This panel closes the back of a compressor cabinet and comes off for service. Datum: middle of the width, on the base's top surface; x to the right seen from behind the cabinet, z up.

- It lies on a flat frame whose end walls have their outer faces at x = ±643.5. The frame's posts reach in to ±613.5.
- The roof's skirt ends at z = 1407.
- At the foot, two bought pins with 6 mm shanks enter rubber bushes at x = ±628.5, z = 73.
- Three bought quarter-turn studs hold it, at (±628.5, 1114) and (0, 1381). Each has an 8 mm collar and a cross pin 2.5 × 11.5 mm.
- A dryer's air duct meets the inner face through a foam frame, open from x = −592 to −210 and z = 597 to 905. The dryer needs at least 0.06 m² of opening there.
- One person lifts it off: under 25 kg.
- Indoor use, 800 a year.

The weight limit sets the sheet. In 1.5 mm steel the panel weighs about 21 kg; 2 mm would make 28. I cut DC01 by laser, fold it and powder coat it, which needs no tool of its own at 800 a year.

Both sides are folded in by 20 mm and wrap the end walls with 1 mm of play each, for coat and folding scatter. The foot is folded in too, between the posts, and rests on the base. The top edge is plain and ends 2 mm under the roof's skirt.

Each stud hole is 8 mm with a 3 × 12 slot across it for the cross pin. About 0.07 mm of powder on each wall leaves 2.86 mm for its 2.5; a 2.6 mm slot would close to 2.46 and stop the pin. The 8 mm hole is plugged during coating, since the 8 mm collar is pressed into it.

The vents are 144 rounded slots of 28 × 19.5 mm. The outermost column lies half under the foam, which leaves about 0.069 m² open.

CAD program (CadQuery, mm):

```python
"""Rear panel.

The origin is on the floor under the middle of the base, so z = 127 here is the brief's z = 0.
"""

import cadquery as cq

LENGTH = 1290
WIDTH = 830
HALF_L, HALF_W = LENGTH / 2, WIDTH / 2
SHEET = 1.5
RELIEF = 2 * SHEET + 0.5  # a flange ends so far from a folded corner
DECK_Z, EAVE_Z = 127, 1534
SKIN_PLAY = 1  # a side, for coat and folding, where roof and rear panel wrap over the frame
SKIN_X = HALF_L + SKIN_PLAY
END_X = HALF_L - SHEET  # outer faces of the end panels
REAR_Y = SHEET - HALF_W
POST = 30
EDGE = 20
LIP_X = END_X - POST
PANEL_Z1 = EAVE_Z - 2
VENT_CENTRE, VENT_HOLE, VENT_PITCH, VENT_COUNT = (-408, 874), (28, 19.5, 7), (33.5, 25), (12, 12)
PANEL_STUD_ATS = [(END_X - 15, 1241), (0, 1508), (15 - END_X, 1241)]
PANEL_PIN_ATS = [(END_X - 15, 200), (15 - END_X, 200)]  # the rear panel's foot snaps into two rubber bushes


def block(half_x, y0, z0, z1):
    """A box centred in x, from y0 to the front of the flanges."""
    return cq.Workplane("XY", origin=(0, y0, z0)).box(
        2 * half_x, EDGE - HALF_W - y0, z1 - z0, centered=(True, False, False)
    )


# back sheet with its two side flanges
skin_z0 = DECK_Z + RELIEF
skin = (
    block(SKIN_X, -HALF_W, skin_z0, PANEL_Z1)
    .edges("|Z and <Y")
    .fillet(2 * SHEET)
    .cut(block(SKIN_X - SHEET, REAR_Y, skin_z0, PANEL_Z1).edges("|Z and <Y").fillet(SHEET))
)

# foot flange
foot = (
    block(LIP_X - 5, -HALF_W, DECK_Z, DECK_Z + EDGE)
    .edges("|X and <Y and <Z")
    .fillet(2 * SHEET)
    .cut(
        block(LIP_X - 5, REAR_Y, DECK_Z + SHEET, DECK_Z + EDGE)
        .edges("|X and <Y and <Z")
        .fillet(SHEET)
    )
)

panel = skin.union(foot)

# pin holes and keyed stud holes; the slots allow for powder, the 8 mm holes are plugged during coating
rear = cq.Workplane("XZ", origin=(0, REAR_Y, 0))
panel = (
    panel.cut(rear.pushPoints(PANEL_PIN_ATS).circle(6 / 2).extrude(SHEET))
    .cut(rear.pushPoints(PANEL_STUD_ATS).circle(8 / 2).extrude(SHEET))
    .cut(rear.pushPoints(PANEL_STUD_ATS).rect(3, 12).extrude(SHEET))
)

# vents
vent_w, vent_h, vent_r = VENT_HOLE
vent = (
    cq.Workplane("XY")
    .box(vent_w, vent_h, SHEET, centered=(True, True, False))
    .edges("|Z")
    .fillet(vent_r)
    .val()
)
vents = (
    cq.Workplane("XZ", origin=(VENT_CENTRE[0], REAR_Y, VENT_CENTRE[1]))
    .rarray(*VENT_PITCH, *VENT_COUNT)
    .eachpoint(lambda loc: vent.moved(loc), useLocalCoordinates=True)
)
panel = panel.cut(vents)

result = panel
```
